Two of these gears, one on each crank of a joint reducer, are driven by one motor pinion between them.

- Pinion: 16 teeth, module 1.125, 20°, its axis 36 mm from the gear's. The gear turns at a third of its speed. Backlash about 0.05 mm.
- Crank: 14.9 mm external spline with 10 teeth, module 1.25, 20°, profile shift 1.05, root 12 mm. The gear is pushed on by hand.
- Two DIN 471 15 × 1 retaining rings hold the hub, their inner faces 6.4 mm apart.
- Pocket: 59 mm in diameter, 14 mm deep.
- Both gears must go on in the same phase, and the fitter must be able to see it.
- Torque up to 32 N m in emergencies; 600 rpm in grease.
- The maker's gear hobs cover first-choice modules only.
- Yearly need: 60,000.

A third of the pinion's speed means 48 teeth, and (16 + 48) × 1.125 / 2 gives the 36 mm centres. The tip diameter is 56.25 mm, which leaves 1.4 mm in the pocket. Module 1.125 is not a first choice, so the maker has no hob for it and must buy one. A broach for the outer teeth would be a special tool too, and a far dearer one. The blank is turned from bar, the spline is broached, and the outer teeth are then hobbed on a splined arbor.

At 32 N m the teeth carry 32 / 0.027 = 1.2 kN. Over the 7 mm face that is about 1,200 / (7 × 1.125 × 0.4) = 380 MPa of bending, so I take 16MnCr5 and carburise it.

A dish 0.3 mm deep in each face brings the hub to 6.4 mm and seats the retaining rings. A lead-in at both ends of the spline helps the push fit. Two 5.5 mm holes, 18 mm from the centre, lie in line with a tooth gap and a spline tooth. When the holes of both gears are parallel, the fitter sees that the gears went on in the same phase.

CAD program (CadQuery, mm):

```python
"""Spur gear. A tooth gap, a tooth of the hub's spline and the timing holes lie on one line."""

from math import acos, cos, degrees, pi, radians, sin, tan
import cadquery as cq

PRESSURE_ANGLE = 20
GEAR_MODULE, GEAR_TEETH = 1.125, 48
GEAR_BACKLASH = 0.05
GEAR_D = GEAR_MODULE * (GEAR_TEETH + 2)
GEAR_T = 7
TIMING_HOLE, TIMING_R = 5.5, 18
DISH_D, DISH_FLOOR_D, DISH_DEPTH = 28, 25, 0.3  # seats of the retaining rings
SPLINE_MODULE = 1.25
SPLINE_TEETH = 10
SPLINE_SHIFT = 1.05
SPLINE_ROOT_D = SPLINE_MODULE * (SPLINE_TEETH + 2 * SPLINE_SHIFT - 2.5)
HUB_MINOR_D, HUB_MAJOR_D = 12.5, 15.2
HUB_MOUTH_D, HUB_LEAD = 15.5, 0.6  # lead-in over the spline's whole depth


def polar(r, angle):
    return (r * cos(radians(angle)), r * sin(radians(angle)))


def involute_outline(module, teeth, tip_d, root_d, shift=0.0, backlash=0.0, root_round=0.0, gap_on_x=False):
    """Involute teeth, with a tooth or a gap on +X."""
    pitch, alpha = 360 / teeth, radians(PRESSURE_ANGLE)
    base_r = module * teeth / 2 * cos(alpha)
    thickness = module * (pi / 2 + 2 * shift * tan(alpha)) - backlash

    def half_angle(r):
        roll = acos(base_r / r)
        return degrees(thickness / (module * teeth) + tan(alpha) - alpha - tan(roll) + roll)

    foot_r = root_d / 2 + root_round
    radii = [foot_r + (tip_d / 2 - foot_r) * k / 4 for k in range(5)]
    first = gap_on_x * pitch / 2
    outline = cq.Workplane("XY").moveTo(*polar(foot_r, first - half_angle(foot_r)))
    for k in range(teeth):
        middle = first + k * pitch
        rising = [polar(r, middle - half_angle(r)) for r in radii]
        falling = [polar(r, middle + half_angle(r)) for r in reversed(radii)]
        outline = (
            outline.spline(rising[1:], includeCurrent=True)
            .threePointArc(polar(tip_d / 2, middle), falling[0])
            .spline(falling[1:], includeCurrent=True)
            .threePointArc(polar(root_d / 2, middle + pitch / 2), polar(foot_r, middle + pitch - half_angle(foot_r)))
        )
    return outline.close()


def gear_outline():
    return involute_outline(GEAR_MODULE, GEAR_TEETH, GEAR_D, GEAR_D - 4.5 * GEAR_MODULE, backlash=GEAR_BACKLASH,
                            root_round=0.15 * GEAR_MODULE, gap_on_x=True)


def hub_outline():
    return involute_outline(SPLINE_MODULE, SPLINE_TEETH, HUB_MAJOR_D, HUB_MINOR_D, SPLINE_SHIFT, gap_on_x=True)


dish = [(0, 0), (DISH_D / 2, 0), (DISH_FLOOR_D / 2, DISH_DEPTH), (HUB_MOUTH_D / 2, DISH_DEPTH),
        (SPLINE_ROOT_D / 2, DISH_DEPTH + HUB_LEAD), (0, DISH_DEPTH + HUB_LEAD)]
gear = gear_outline().extrude(GEAR_T).cut(hub_outline().extrude(GEAR_T))
for face, inward in ((0, 1), (GEAR_T, -1)):
    section = [(r, face + inward * depth) for r, depth in dish]
    gear = gear.cut(cq.Workplane("XZ").polyline(section).close().revolve(360, (0, 0), (0, 1)))
timing_holes = cq.Workplane("XY").polarArray(TIMING_R, 0, 360, 2).circle(TIMING_HOLE / 2).extrude(GEAR_T)

result = gear.cut(timing_holes)
```
